We need the handle that lifts the hot lid of a baking pan. Measure from the pan's axis and the worktop, with the front at −x.

It sits on the lid's ring-shaped dome. The dome's section runs through (r, z) corners (121, 128), (142, 136.5), (171, 136.5), (197, 118) and (200, 75), blended at the middle three with radii of 50, 45 and 28 mm. The lid has two 4.5 mm holes at (−166, ±36), open from inside, with seats at z 125.5.

A cook may snatch upward with 100 N at 203 mm from the axis. Four fingers need 20 mm of height under the grip. Stay above z 100, below z 210 and within 240 mm of the axis. The lid is hot and there is steam. The mould may have two moving side cores. 100,000 a year.

Phenolic stays firm on a hot lid and conducts little heat to the hand. The handle is a C in section: a saddle on the dome, an 8.5 mm back wall and a grip that reaches forward, with 27 mm or more of finger room.

It is compression moulded, with the mouth of the C drawn toward the front. The two side cores form a finger slot with four scallops at 26 mm pitch, and the saddle's hollow underside. The hollow leaves a saddle roof of about 5 mm instead of a thick lump.

The slot leaves two side arms of about 14 × 10 mm. The snatch acts 43 mm from the slot's rear: 4,300 / 467 mm³ = 9 MPa, against some 60 for the material.

Two 4.2 × 19 mm tapping screws come up through the lid and bite about 10 mm into bosses. With the heel about 20 mm behind them, each pulls 100 × 57/20/2 = 143 N.

The model, in FreeCAD:

```python
"""Handle."""

import FreeCAD as App
import Part
from FreeCAD import Vector
from math import asin, cos, degrees, radians, sin, sqrt, tan

DRAFT = 1
PILOT = {2.9: 2.4, 3.5: 2.9, 4.2: 3.5}  # cored holes for tapping screws, wide for a thermoset
LID_R = 200
LID_Z = 95
TOP_Z = 127
FLAT_R = 120
DOME = [(197, 118, 28), (171, 136.5, 45), (142, 136.5, 50), (FLAT_R + 1, TOP_Z + 1), (FLAT_R, TOP_Z)]
HANDLE_TOE = (194, 105)
HANDLE_MOUTH = [(207, 127, 20), (199, 146, 15), (149, 150, 12), (149, 175.5, 12), (214.5, 179.5, 3.5)]
HANDLE_BACK = [(214.5, 189, 3.5), (140.5, 186.5, 15), (140.5, 158, 40), (148, 128)]
HANDLE_X0, HANDLE_X1, HANDLE_EDGE = -125, -220, 2.5
HANDLE_SIDES = [(100, 55, 69), (145, 55, 69), (178, 56, 96), (195, 56, 96)]  # z, half width at X0, at X1
SLOT_X0, SLOT_Y, SLOT_Z, FINGER_X, FINGER_R, FINGER_PITCH = -160, 56, 172, -177, 16, 26
HANDLE_SCREWS, HANDLE_SEAT_Z, HANDLE_HOLE_Z = [(-166, 36), (-166, -36)], 125.5, 145.5
SADDLE_ROOM, SADDLE_ROOM_W = [(158, 100), (159, 144.5), (189, 141.5, 6), (190, 100)], 104


def outline(*corners):
    """A face in XZ through corners (u, v) or (u, v, fillet radius)."""
    points = [Vector(c[0], 0, c[1]) for c in corners]
    bends = []
    for i, c in enumerate(corners):
        p = points[i]
        if len(c) == 3:
            a = (points[i - 1] - p).normalize()
            b = (points[(i + 1) % len(points)] - p).normalize()
            half = a.getAngle(b) / 2
            reach = c[2] / tan(half)
            middle = p + (a + b).normalize() * (c[2] / sin(half) - c[2])
            bends.append((p + a * reach, middle, p + b * reach))
        else:
            bends.append((p,))
    edges = []
    for bend, after in zip(bends, bends[1:] + bends[:1]):
        if len(bend) == 3:
            edges.append(Part.Arc(*bend).toShape())
        edges.append(Part.makeLine(bend[-1], after[0]))
    return Part.Face(Part.Wire(edges))


def turned(*corners):
    """The solid that a section sweeps about z."""
    return outline(*corners).revolve(Vector(0, 0, 0), Vector(0, 0, 1), 360)


def drafted(arcs, z, height):
    """The solid inside arcs (x, y, radius, from, to), widening upwards.

    The angles are those of the outward normal; a negative radius bulges inwards.
    """
    grow = height * tan(radians(DRAFT))

    def ruling(arc, angle):
        centre = Vector(arc[0], arc[1], z)
        normal = Vector(cos(radians(angle)), sin(radians(angle)), 0)
        return centre + normal * arc[2], centre + normal * (arc[2] + grow) + Vector(0, 0, height)

    faces = []
    rims = [[], []]
    for arc, after in zip(arcs, arcs[1:] + arcs[:1]):
        x, y, r, a0, a1 = arc
        start, middle, end = [ruling(arc, a) for a in (a0, (a0 + a1) / 2, a1)]
        following = ruling(after, after[3])
        faces.append(Part.makeLine(*start).revolve(Vector(x, y, z), Vector(0, 0, 1), a1 - a0))
        for i in (0, 1):
            rims[i].append(Part.Arc(start[i], middle[i], end[i]).toShape())
        if (following[0] - end[0]).Length > 1e-6:
            faces.append(
                Part.Face(Part.makePolygon([end[0], following[0], following[1], end[1], end[0]]))
            )
            for i in (0, 1):
                rims[i].append(Part.makeLine(end[i], following[i]))
    faces += [Part.Face(Part.Wire(rim)) for rim in rims]
    return Part.makeSolid(Part.Shell(faces))


def dome():
    return turned((0, LID_Z - 20), (LID_R, LID_Z - 20), *DOME, (0, TOP_Z))


def saddle_room():
    """The hollow under the handle's saddle"""
    z0, z1 = 100, 150
    grow = (z1 - z0) * tan(radians(DRAFT))
    sections = []
    for z, g in [(z0, grow), (z1, 0)]:
        x, y = 40 + g, SADDLE_ROOM_W / 2 + g
        sections.append(
            Part.makePolygon(
                [Vector(-175 + i * x, j * y, z) for i, j in [(-1, -1), (1, -1), (1, 1), (-1, 1), (-1, -1)]]
            )
        )
    block = Part.makeLoft(sections, True, True)
    room = turned(*SADDLE_ROOM).common(block)
    for x, y in HANDLE_SCREWS:
        room = room.cut(Part.makeCone(5, 5 + grow, z1 - z0, Vector(x, y, z0)))
    return room


def make_handle():
    sections = [
        Part.makePolygon(
            [
                Vector(HANDLE_X0, -y0, z),
                Vector(HANDLE_X0, y0, z),
                Vector(HANDLE_X1, y1, z),
                Vector(HANDLE_X1, -y1, z),
                Vector(HANDLE_X0, -y0, z),
            ]
        )
        for z, y0, y1 in HANDLE_SIDES
    ]
    width = Part.makeLoft(sections, True, False, False, 8)
    handle = turned(HANDLE_TOE, *HANDLE_MOUTH, *HANDLE_BACK).common(width)
    sides = [f for f in handle.Faces if isinstance(f.Surface, Part.BSplineSurface)]
    handle = handle.makeFillet(
        HANDLE_EDGE, [e for f in sides for e in f.Edges if e.CenterOfMass.z > TOP_Z]
    )

    # slot with four finger scallops
    x0, x1, y = FINGER_X + 7, SLOT_X0 - 7, SLOT_Y - 7
    slot = [(x1, y, 7, 0, 90), (x0, y, 7, 90, 180), (x0, -y, 7, 180, 270), (x1, -y, 7, 270, 360)]
    reach = FINGER_R + 5
    lean = degrees(asin(FINGER_PITCH / 2 / reach))
    ridge_x = FINGER_X - sqrt(reach**2 - (FINGER_PITCH / 2) ** 2)
    fingers = []
    for i in (1.5, 0.5, -0.5, -1.5):
        a0 = 45 if i == 1.5 else 180 - lean
        a1 = 315 if i == -1.5 else 180 + lean
        fingers.append((FINGER_X, i * FINGER_PITCH, FINGER_R, a0, a1))
        if i != -1.5:
            fingers.append((ridge_x, (i - 0.5) * FINGER_PITCH, -5, 180 + lean, 180 - lean))
    handle = handle.cut(drafted(slot, SLOT_Z, 20)).cut(drafted(fingers, SLOT_Z, 20))
    top = max((f for f in handle.Faces if len(f.Wires) > 1), key=lambda f: f.CenterOfMass.z)
    rim = [w for w in top.Wires if not w.isSame(top.OuterWire)][0]
    handle = handle.makeFillet(2, rim.Edges)

    handle = handle.cut(dome()).cut(saddle_room())
    for x, y in HANDLE_SCREWS:
        hole = Part.makeCylinder(
            PILOT[4.2] / 2, HANDLE_HOLE_Z - HANDLE_SEAT_Z, Vector(x, y, HANDLE_SEAT_Z)
        )
        handle = handle.cut(hole)
    return handle


result = make_handle()
Part.show(result)
```
